- Turns a shaft's half turn into 171 mm of carriage travel inside a vacuum valve, through a roller in a cross slot.
- Datum: the shaft axis. Roller axis 85.5 mm from it.
- Shaft end: a square of 11.97 mm. No backlash is allowed.
- Roller axle: 6.98 mm shank with a neck for locking; it must be removable.
- Room along the shaft: 10.0 mm between carriage and wall. The roller's mid-plane is 8.5 mm from the crank's.
- Room round the shaft: 106 mm radius on the side it swings through.
- Access only from one end of the body: to the shaft joint with the arm pointing away, to the roller with the arm pointing towards it.
- Loads: 9 N m; 530 N along the arm when shut.
- High vacuum, 150 °C; 300 a year.

The 10 mm gap sets the thickness: 7.94 mm of 304 leaves about 1 mm on each side. The outline is milled, 28 mm wide, and the 12 mm square is broached.

A square with clearance would rattle, so a 1 mm slit runs from it through a lug. An M4 screw across the slit draws the hub tight. It must be a vented screw, bored through, because its tapped hole ends blind and would trap gas. Its head is at the end opposite the arm, where the opening is when the arm points away.

The roller's axle sits in a 7 mm hole. An M4 set screw through the arm's tip enters the neck, and it faces the opening at the other end of the swing.

The offset roller bends the arm: 530 x 8.5 = 4.5 N m. At the axle hole, where 21 mm of width is left, that and the direct load give about 24 MPa. The 9 N m adds only 9 MPa beside the hub. Ordinary 304 is enough.

The part in build123d (millimetres):

```python
"""Crank. A screw draws its slit hub tight on the shaft's square"""

from build123d import *

CRANK_R = 85.5
CRANK_W = 28
CRANK_T = 7.94
SQUARE = 12
CRANK_TIP, CLAMP_L, CLAMP_Y, CLAMP_SLIT, CLAMP_THREAD = 10, 18, -11, 1, 22
AXLE_SHANK = (7, 9)
CORE = {3: 2.5, 4: 3.3, 5: 4.2, 6: 5, 8: 6.8, 10: 8.5}
UNDER = (Align.CENTER, Align.CENTER, Align.MAX)
AHEAD = (0, 90, 0)
BACK = (0, -90, 0)


def bore(d, depth):
    Cylinder(d / 2, depth, align=UNDER, mode=Mode.SUBTRACT)


def tapped(d, thread, drilled):
    bore(d, thread)
    bore(CORE[d], drilled)


def crank_outline():
    with BuildSketch() as sketch:
        with Locations((-CRANK_W / 2, 0)):
            Rectangle(CRANK_W / 2 + CRANK_R + CRANK_TIP, CRANK_W, align=(Align.MIN, Align.CENTER))
        Rectangle(CRANK_W, CLAMP_L, align=(Align.CENTER, Align.MAX))
        fillet(sketch.vertices().group_by(Axis.X)[-1], CRANK_TIP - 1)
        fillet(sketch.vertices().filter_by(lambda v: v.X < CRANK_W), 1.5)
    return sketch.sketch


with BuildPart() as part:
    with BuildSketch():
        add(crank_outline())
        Rectangle(SQUARE, SQUARE, mode=Mode.SUBTRACT)
        Rectangle(CLAMP_SLIT, CLAMP_L, align=(Align.CENTER, Align.MAX), mode=Mode.SUBTRACT)
        with Locations((CRANK_R, 0)):
            Circle(AXLE_SHANK[0] / 2, mode=Mode.SUBTRACT)
    extrude(amount=CRANK_T)
    with Locations(Location((-CRANK_W / 2, CLAMP_Y, CRANK_T / 2), BACK)):
        bore(4.3, CRANK_W / 2)
        tapped(4, CLAMP_THREAD, CLAMP_THREAD + 2)
    with Locations(Location((CRANK_R + CRANK_TIP, 0, CRANK_T / 2), AHEAD)):
        bore(4, CRANK_TIP)

result = part.part
```
